Behind the wearer's back, an exoskeleton carries its battery and main board in a closed housing. This is the half nearer the wearer. Datum: the middle of the frame's cross tube; x along it, y up, z away from the wearer.

- Frame: the tube is 24 mm across, with a rib up to z = 15, cut down to z = 11.2 between x = ±17 to clear the grommets. Its foot is flat at z = -12, with M3 threads at x = ±34, y = -19 and -66. Clamping ears begin at x = ±83.
- Pack: 136 x 38 x 19.5 mm, 205 g, centred at y = -42.5, on a 2 mm foam pad. A plate on the floor's four fixings presses it down through a second pad. It must not shift when the wearer stumbles.
- Two cables rise from the tube at x = ±7.5, y = 0, in grommets for an 11 mm hole in a 2 mm panel.
- The other half closes on a 1.5 mm gasket, pressed to 1.0, with 2.2 mm tapping screws at y = 21.5 (x = 0, ±66) and y = -78.5 (x = 0, ±56).
- IP54, and flame-retardant round lithium cells.
- 1,000 a year.

A thin, closed tub with ribs and bosses suits moulding, and PC-ABS V0 gives the flame rating. The mould parts at the rim, and walls have 1.2 degrees of draft.

The pack's tub hangs below the cross tube, with its floor on the foot, so pack and tube share the same depth. Above it, a 2 mm shelf lies on the tube's rib and holds the grommets. Walls are 2 mm thick.

Low ribs at the pack's ends and flanks keep it from sliding; they are 1.2 mm thick at the top and about 1.7 at the floor. That is 85% of the wall, where 60% is the usual limit, so the floor will show sink marks under them. They lie on its outer face, toward the wearer, where they are hidden and do no harm. The floor has four 3.4 mm holes for the fixings into the foot. These lie inside the gasket, so for IP54 they are shut with sealant, on the foot and under the fixings.

The six screw bosses stand outside the gasket's line, so their holes need no seal. At each one a small stand rises 1 mm above the rim, which stops the cover there and sets the gasket's squeeze.

CAD program (CadQuery, mm):

```python
"""Rear tray."""

import math
import cadquery as cq

M3_HOLE = 3.2
SLEEVE_D = 24
SLEEVE_TOP = 15
LEG_X = 34
CASE_HALF, CASE_TOP, CASE_BOTTOM, TUB_TOP, CASE_CORNERS = 80, 16, -73, -12.6, (10, 24)
CASE_WALL = 2
CASE_FLANGE = 2.5
DRAFT = 1.2
CASE_FRONT, CASE_RIM = -SLEEVE_D / 2, SLEEVE_TOP + CASE_WALL
GASKET_GAP = 1
GROMMET = (11, 14, 1.5)
GROMMET_X = 7.5
CASE_EAR, CASE_EAR_OUT, CASE_BOSS = (8, 2.5), 5.5, (5.6, 7)
CASE_SCREWS = [(x, CASE_TOP + CASE_EAR_OUT) for x in (-66, 0, 66)] + [(x, CASE_BOTTOM - CASE_EAR_OUT) for x in (-56, 0, 56)]
PACK, PACK_Y, PACK_PAD, PACK_SQUEEZE = (136, 38, 19.5), -42.5, (84, 18, 2), 0.75
TRAY_POSTS = [(x, PACK_Y + y) for x in (-LEG_X, LEG_X) for y in (-23.5, 23.5)]

SLOPE = math.tan(math.radians(DRAFT))
COVER_Z0, TRAY_FLOOR = CASE_RIM + GASKET_GAP, CASE_FRONT + CASE_WALL
PACK_Z = TRAY_FLOOR + PACK_PAD[2] - PACK_SQUEEZE
GROMMETS = [(GROMMET_X, 0), (-GROMMET_X, 0)]


def shield(inset, z=0, high=CASE_TOP):
    """The housing's outline, so far inside the tray's rim."""
    top, bottom = (max(r - inset, 3) for r in CASE_CORNERS)
    x, low, high = CASE_HALF - inset, CASE_BOTTOM + inset, high - inset
    return (
        cq.Workplane("XY", origin=(0, 0, z))
        .moveTo(-x + bottom, low)
        .lineTo(x - bottom, low)
        .tangentArcPoint((bottom, bottom))
        .lineTo(x, high - top)
        .tangentArcPoint((-top, top))
        .lineTo(-x + top, high)
        .tangentArcPoint((-top, -top))
        .lineTo(-x, low + bottom)
        .tangentArcPoint((bottom, -bottom))
        .close()
    )


def tub(wall):
    """The outside of the pack's tub, which hangs under the cross tube, or the room so far inside it."""
    floor, rim = CASE_FRONT + wall, CASE_RIM + bool(wall)
    wires = [shield(wall + (CASE_RIM - z) * SLOPE, z, TUB_TOP).val() for z in (floor, rim)]
    return cq.Workplane(obj=cq.Solid.makeLoft(wires, True)).faces("<Z").edges().fillet(3 - wall)


def place(solid, points):
    """Copies of a solid at the points."""
    return cq.Workplane("XY").pushPoints(points).eachpoint(lambda loc: solid.moved(loc))


def post(d, z0, z1, slope=SLOPE):
    """A drafted round, d across at its free end z1 and wider toward z0."""
    high = abs(z1 - z0)
    return cq.Solid.makeCone(d / 2 + high * slope, d / 2, high, cq.Vector(0, 0, z0), cq.Vector(0, 0, z1 - z0))


def rib(length, thick, z0, z1):
    grow = 2 * abs(z1 - z0) * SLOPE
    return (
        cq.Workplane("XY", origin=(0, 0, z0))
        .rect(length + grow, thick + grow)
        .workplane(offset=z1 - z0)
        .rect(length, thick)
        .loft(ruled=True)
        .val()
    )


def ears(z):
    """They take the cover's screws outside the gasket, where a driver reaches them from behind."""
    return (
        cq.Workplane("XY", origin=(0, 0, z))
        .pushPoints([(x, y - math.copysign(CASE_EAR_OUT / 4, y)) for x, y in CASE_SCREWS])
        .slot2D(CASE_EAR_OUT / 2 + CASE_EAR[0], CASE_EAR[0], 90)
        .extrude(-CASE_WALL)
    )


def tray_outside():
    return (
        tub(0)
        .union(shield(-CASE_FLANGE, CASE_RIM).extrude(-CASE_WALL))  # a shelf, which lies on the cross tube's rib
        .union(ears(CASE_RIM))
        .union(place(post(CASE_BOSS[0], CASE_RIM - 1, CASE_RIM - CASE_BOSS[1]), CASE_SCREWS))
    )


def add_ribs(body):
    """A cradle for the pack, and a stand at each screw, which limits the gasket's squeeze."""
    floor, top = TRAY_FLOOR - 1, PACK_Z + PACK[2] / 2 + 1
    ends = [(side * (PACK[0] / 2 + 1.1), PACK_Y + 2) for side in (-1, 1)]
    flanks = [(x, PACK_Y + side * (PACK[1] / 2 + 0.8)) for x in (-52, 52) for side in (-1, 1)]
    return (
        body.union(place(rib(1.2, 16, floor, top), ends))
        .union(place(rib(14, 1.2, floor, top), flanks))
        .union(place(post(CASE_BOSS[0] - 0.6, CASE_RIM - 1, COVER_Z0), CASE_SCREWS))
    )


def cut_holes(body):
    pilots = place(post(1.7, COVER_Z0 + 1, CASE_RIM - CASE_BOSS[1] + 1.2, SLOPE / 2), CASE_SCREWS)
    screws = (
        cq.Workplane("XY", origin=(0, 0, CASE_FRONT))
        .pushPoints(TRAY_POSTS)
        .circle((M3_HOLE + 0.2) / 2)
        .extrude(CASE_WALL + 1)
    )
    grommets = (
        cq.Workplane("XY", origin=(0, 0, SLEEVE_TOP))
        .pushPoints(GROMMETS)
        .circle(GROMMET[0] / 2)
        .extrude(CASE_WALL + 1)
    )
    return body.cut(pilots).cut(screws).cut(grommets)


def make_tray():
    shell = tray_outside().cut(tub(CASE_WALL))
    return cut_holes(add_ribs(shell))


result = make_tray()
```
